Each end of a glovebox's large airlock, a stainless barrel of 390 mm bore with a 3 mm wall, needs a face on which its door can seal. The door is a flat aluminium disc 428 mm across with an O-ring in a groove from 396.6 to 409.5 mm, and with the lock pumped down to 0.1 mbar it presses with 0.123 m² x 101 kPa = 12.4 kN. One end of the lock is pushed through a hole of 413 mm in the box's end panel, a switch 8 mm across stands beside each seat with its axis 210.5 mm from the barrel's, and loads slide through the full bore; 120 seats are needed a year.

The barrel's own end reaches only from 390 to 396 mm and would miss the O-ring, so a ring has to carry it. The ring is 412 mm outside, which clears the switch by 0.5 mm and passes the panel's hole, and 390 inside, level with the barrel.

Its face is 11 mm wide. Beside the groove the disc still bears on about 5700 mm², so 12.4 kN gives 2.2 MPa, which is little for aluminium.

The ring is 16 mm thick, so the weld to the thin barrel lies that far behind the sealing face and pulls it less out of flat. Outside the barrel it steps out by 8 mm, which gives the weld a corner. It is 304 like the barrel, and starts as a rolled ring that is turned all over, because cutting it from plate would waste the whole middle.

CAD program (FreeCAD, mm):

```python
"""Door seat."""

import FreeCAD as App
import Part
from FreeCAD import Vector

LOCK_BORE = 390
SEAT_D, SEAT_T = 412, 16

outside = Part.makeCylinder(SEAT_D / 2, SEAT_T)
bore = Part.makeCylinder(LOCK_BORE / 2, SEAT_T)

result = outside.cut(bore)
Part.show(result)
```
